Proximity switches tell a film feeder where its carriage is. This part rides on the carriage and passes in front of them. Sideways distances are outward from the guide rail's centre line; heights are from the carriage plate's top.

- Carriage plate: flat and 12 mm thick, its outer edge at 18 mm. It is free for fixing between −55 and −25 mm.
- Switches: inductive, range 5 mm on all metals, faces at 46 mm looking outward, axes 47.5 mm down.
- The carriage travels 450 mm. At each end station a limit switch's axis lies 17 mm beyond the part's centre line, and that switch must stay off.
- Speed 800 mm/s, acceleration 5 m/s².
- Order quantity: 20 a year.

These switches see all metals alike, most others see steel best, and the only load is the part's own inertia: 0.073 kg × 5 m/s² = 0.4 N. A strip of 3 mm S235, laser cut, bent once and zinc plated, is enough.

The flat arm lies on the carriage, held by two M4 screws 15 mm apart, which also stop it turning. It reaches out over the plate's edge and bends down at 48 mm, so the steel passes 2 mm from the switch faces. The leg ends 52 mm below the plate's top, 4.5 mm past the switch axes.

The width is set by the end stations. At 20 mm the edge stops 7 mm short of the limit switch's axis, so the switch stays off until the carriage overruns. The bend has a 3 mm inside radius, equal to the sheet.

The part in build123d (millimetres):

```python
"""Feed flag. x runs outward from the machine's middle, with the guide rail's centre line at x = 185; z = 0 is the carriage plate's top."""

from build123d import *

FLAG_SCREWS = (140, 155)
FLAG_T, FLAG_W, FLAG_ROOT, FLAG_TIP, FLAG_DROP = 3, 20, 130, 236, 52  # at both stations the flag leaves the limit switch free
CLEAR = {3: 3.4, 4: 4.5, 5: 5.5, 6: 6.6, 8: 9}
WAY = {"+X": (1, 0, 0), "-X": (-1, 0, 0), "+Y": (0, 1, 0), "-Y": (0, -1, 0), "+Z": (0, 0, 1), "-Z": (0, 0, -1)}
HANGING = (Align.CENTER, Align.CENTER, Align.MAX)


def facing(origin, z, x=None):
    """A place whose z and x point the named ways."""
    return Plane(origin, x_dir=WAY[x or ("+Y" if z[1] == "X" else "+X")], z_dir=WAY[z]).location


def spots(face, level, points):
    """Places on the face that looks the named way; the points give the other two coordinates in x, y, z order."""
    k = "XYZ".index(face[1])
    return [facing((*p[:k], level, *p[k:]), face) for p in points]


def drill(face, level, points, d, depth):
    with Locations(*spots(face, level, points)):
        Cylinder(d / 2, depth, align=HANGING, mode=Mode.SUBTRACT)


t = FLAG_T
with BuildPart() as flag:
    with BuildSketch(Plane.XZ) as section:
        Polygon((FLAG_ROOT, 0), (FLAG_TIP - t, 0), (FLAG_TIP - t, -FLAG_DROP), (FLAG_TIP, -FLAG_DROP), (FLAG_TIP, t), (FLAG_ROOT, t), align=None)
        fillet(section.vertices().sort_by_distance((FLAG_TIP - t, 0))[0], t)
        fillet(section.vertices().sort_by_distance((FLAG_TIP, t))[0], 2 * t)
    extrude(amount=FLAG_W / 2, both=True)
    drill("+Z", t, [(x, 0) for x in FLAG_SCREWS], CLEAR[4], t)

result = flag.part
```
